Design the hand nut that holds a table tennis robot's neck on its base, so that a player can take the neck off without tools. Heights are from the deck: the base offers a male M60 x 1.5 thread from 5.25 to 11 mm above a 69 mm flange whose top is at 3 mm, and the neck's tube, located by two 3.6 mm pegs in 3.7 mm holes in the base's top, rests on it with a flange 57.4 mm across, whose upper face is a shallow cone rising from 13 mm at the rim to 13.7 mm at 46.6 mm diameter. The nut must slip over 53 mm collars on the tube and turn within 36 mm of the axis, below a cover at 29 mm; the head tips the joint with 0.7 N m, and the yearly need is 20,000.

The nut has to clamp the flange before anything else touches. Its thread runs from 5.85 to 11.5 mm, with a counterbore below. The threads therefore have about 0.5 mm to spare at either end when the cone seats, and the underside stays 0.3 mm off the base's flange.

The lip that pulls down has a 54 mm bore, which passes the 53 mm collars and still covers 1.7 mm of the flange all round. Its underside follows the flange's cone, so it bears on the whole of that ring. Tightening doesn't centre the tube: the cone rises only 0.7 mm in 5.4 mm, or 7.4 degrees, and would slide only with friction below 0.13, while dry plastics have about 0.2 or more. The two pegs centre it.

For the hand there are 28 ribs on a 67 mm body, 68.2 mm over the ribs and 12.2 mm high. Two notches and four dimples mark the top.

I mould it in ABS with a plain bore and chase the thread on a lathe, which saves an unscrewing core. The ribs run along the axis and draw straight out of the mould.

CAD program (CadQuery, mm):

```python
"""Coupling nut, in its place on the robot: z = 120 is the deck, from which the brief's heights count."""

import math
import cadquery as cq

DRAFT = math.tan(math.radians(0.7))
DECK_Z = 120
SOCKET_TOP = 131
SOCKET_FLANGE = 3
THREAD_D, THREAD_PITCH, THREAD_MINOR = 60, 1.5, 58.4  # the thread is chased on the lathe, since no core here unscrews
THREAD_END = DECK_Z + SOCKET_FLANGE + 1.5 * THREAD_PITCH  # below it lies the tool's run-out
NUT_THREAD, NUT_THREAD_END = THREAD_END + 0.6, SOCKET_TOP + 0.5  # the nut is counterbored below its thread, so it clamps before either end could bind
NUT_D, NUT_UNDER, NUT_TOP, NUT_RIBS = 67, 123.3, 135.5, 28
RISER_D = 46.6


def outline(width, height, radius, gap=0):
    """A rectangle with round corners, drawn in by gap."""
    return cq.Sketch().rect(width - 2 * gap, height - 2 * gap).vertices().fillet(radius - gap)


def slab(u0, u1, v0, v1, a, b, radius):
    """The rectangle at height a, drafted toward b."""
    low = outline(u1 - u0, v1 - v0, radius)
    high = outline(u1 - u0, v1 - v0, radius, DRAFT * abs(b - a))
    return (
        cq.Workplane("XY", origin=((u0 + u1) / 2, (v0 + v1) / 2, a))
        .placeSketch(low, high.moved(cq.Location(cq.Vector(0, 0, b - a))))
        .loft(ruled=True)
    )


RISER_FLANGE = [(28.7, SOCKET_TOP + 2), (RISER_D / 2, SOCKET_TOP + 2.7)]  # the cone that the nut draws down

(r0, z0), (r1, z1) = RISER_FLANGE
seat = lambda r: (r, z0 + (z1 - z0) * (r0 - r) / (r0 - r1))
nut = (
    cq.Workplane("XZ")
    .polyline([
        (THREAD_D / 2 + 0.5, NUT_UNDER),
        (NUT_D / 2, NUT_UNDER),
        (NUT_D / 2 - 0.15, NUT_TOP - 1),
        (NUT_D / 2 - 1, NUT_TOP),
        (27, NUT_TOP),
        seat(27),
        seat(THREAD_MINOR / 2 - 0.05),
        (THREAD_MINOR / 2, NUT_THREAD_END),
        (THREAD_D / 2, NUT_THREAD_END),
        (THREAD_D / 2, NUT_THREAD),
        (THREAD_D / 2 + 0.3, NUT_THREAD - 0.3),
    ])
    .close()
    .revolve(360, (0, 0, 0), (0, 1, 0))
)

grip = slab(NUT_D / 2 - 1, NUT_D / 2 + 0.6, -2.6, 2.6, NUT_UNDER, NUT_TOP - 3, radius=0.6)
for k in range(NUT_RIBS):
    nut = nut.union(grip.rotate((0, 0, 0), (0, 0, 1), k * 360 / NUT_RIBS))

top = cq.Workplane("XY", origin=(0, 0, NUT_TOP))
nut = nut.cut(top.polarArray(30, 45, 360, 4).circle(1.5).extrude(-0.8))
nut = nut.cut(
    cq.Workplane("XY", origin=(0, 0, NUT_TOP)).polarArray(NUT_D / 2, 0, 360, 2).box(1.6, 1, 5.6)
)  # index marks

result = nut
```
